In a mobile robot, a battery stands between two rails and needs holding down from above. The same part carries three electrical units.

Datum: the rails' top faces, on the centre line; y forward from the part's middle.
- Battery: 4.5 kg, 120 mm wide and 128 long, its top at z 146 and its middle at y 18. Its terminals, 14 mm across, stand at x ±20, y 64, and must stay free.
- Between battery and part go a foam pad, 6.5 mm when squeezed, and a 2 mm insulating sheet.
- Rails: from x 66 to 81 on each side, M5 threads at x ±73.5, y ±24.
- The three units sit on top, each on two M4 press-in nuts (5.4 mm holes) at y ±29, x −45, −19 and 11.
- Bumps of 3 g upward: 130 N.
- Five a year.

A bridge with two feet does both jobs. I bend it from flat bar, 76 × 3 mm in 5052, and drill it afterwards. The bends don't crack, and there is nothing to weld.

The underside of the top must lie at 146 + 6.5 + 2 = 154.5 mm, so the strap is 157.5 high. Its legs stand 122 mm apart inside, 1 mm clear of the battery on each side. The feet turn outward on to the rails, where a long key reaches their screws past the battery.

The 76 mm width takes the units' nuts at ±29 with 9 mm to the edge. It ends at y 38, and the terminals begin at 57.

A 3 g bump puts 130 N on a span of 125 mm: 130 × 125/4 = 4.1 N m. Across a pair of nut holes 65 mm of width remain, or 98 mm³, which gives 42 MPa. That is well within 5052's strength.

The model, in build123d:

```python
"""Battery strap."""

from collections import namedtuple
from build123d import *

SIDES = (-1, 1)
BELLY_Z = 80
TRAY_T = 4
RAIL_X = 73.5
RAIL_W = 15
RAIL_H = 25
RAIL_Z = BELLY_Z + RAIL_H
SHEET_T = 3
SHEET_R = 3
BRACKET_X = RAIL_X + RAIL_W / 2
BATTERY = (120, 128, 175)
BATTERY_Z = BELLY_Z - TRAY_T
STRAP_W = 76
STRAP_X = 62.5
STRAP_SCREWS = (-24, 24)
PAD_SET = 6.5
LINER_T = 2
STRAP_Z = BATTERY_Z + BATTERY[2] + PAD_SET + LINER_T + SHEET_T
ON_STRAP = {"fuse": -19, "gas": -45, "contactor": 11}  # x of each unit's two nuts
EAR_Y = 29
Z = Vector(0, 0, 1)
CUT = Mode.SUBTRACT
CLEAR = {3: 3.4, 4: 4.5, 5: 5.5, 6: 6.6, 8: 9}
CLINCH_HOLE = 5.4


def inset(points, w):
    """The corners of a polygon that is moved inward by w."""
    turn = 1 if sum(a[0] * b[1] - b[0] * a[1] for a, b in zip(points, points[1:] + points[:1])) > 0 else -1
    corners = []
    for a, b, c in zip(points[-1:] + points[:-1], points, points[1:] + points[:1]):
        m, n = (Vector(p[1] - q[1], q[0] - p[0]).normalized() * turn for p, q in ((a, b), (b, c)))
        v = Vector(b) + (m + n) * (w / (1 + m.dot(n)))
        corners.append((v.X, v.Y))
    return corners


def outline(rows, w=0):
    """A face through rows (u, v, radius), moved inward by w."""
    corners = inset([r[:2] for r in rows], w) if w else [r[:2] for r in rows]
    face = Face(Wire.make_polygon(corners))
    for corner, row in zip(corners, rows):
        if len(row) > 2 and (row[2] < 0 or row[2] > w):
            face = face.fillet_2d(abs(row[2] - w), [face.vertices().sort_by_distance((*corner, 0))[0]])
    return face if face.normal_at().Z > 0 else -face


def mirrored(rows):
    """The whole outline from its right half."""
    return rows + [(-r[0], *r[1:]) for r in rows[::-1] if r[0]]


def chamfered(rows):
    """The corners (radius, z) of a turned outline given as rows (diameter, z, chamfer)."""
    points, corners = [Vector(r[0] / 2, r[1]) for r in rows], []
    for k, (row, p) in enumerate(zip(rows, points)):
        cut = [p + (points[n % len(rows)] - p).normalized() * row[2] for n in (k - 1, k + 1)] if len(row) > 2 else [p]
        corners += [(q.X, q.Y) for q in cut]
    return corners


def facing(at, way, x=None):
    """A place whose z points the given way."""
    return Plane(at, x_dir=x, z_dir=way).location


Drilling = namedtuple("Drilling", "at along d depth tap pitch thread sink", defaults=(0, 0, 0, 0))


def drill(holes):
    """Cuts drilled holes, each with its point, its thread at the major diameter and its countersink."""
    for h in holes:
        mouth = [(h.tap, 0), (h.tap, h.thread), (h.d, h.thread)] if h.tap else [(h.sink, 0), (h.d, (h.sink - h.d) / 2)] if h.sink else [(h.d, 0)]
        rows = [(0, 0), *mouth, (h.d, h.depth), (0, h.depth + 0.3 * h.d)]
        revolve(facing(h.at, h.along) * (Plane.XZ * outline(chamfered(rows))), Axis(h.at, h.along), mode=CUT)


def folded(line, t, r):
    """The section of a sheet whose middle follows line, with inner bend radius r."""
    with BuildSketch() as cut:
        with BuildLine():
            FilletPolyline(*line, radius=r + t / 2)
        trace(line_width=t)
    return cut.sketch


STRAP_EARS = [(x, end * EAR_Y) for x in ON_STRAP.values() for end in SIDES]
STRAP_HALF = [(BRACKET_X, SHEET_T / 2), (STRAP_X, SHEET_T / 2), (STRAP_X, STRAP_Z - RAIL_Z - SHEET_T / 2)]
STRAP_HOLES = ([Drilling((side * RAIL_X, y, SHEET_T), -Z, CLEAR[5], SHEET_T + 1) for side in SIDES for y in STRAP_SCREWS]
               + [Drilling((*at, STRAP_Z - RAIL_Z), -Z, CLINCH_HOLE, SHEET_T + 1) for at in STRAP_EARS])

with BuildPart() as strap:
    extrude(Plane.XZ * folded(mirrored(STRAP_HALF), SHEET_T, SHEET_R), STRAP_W / 2, both=True)
    drill(STRAP_HOLES)

result = strap.part
```
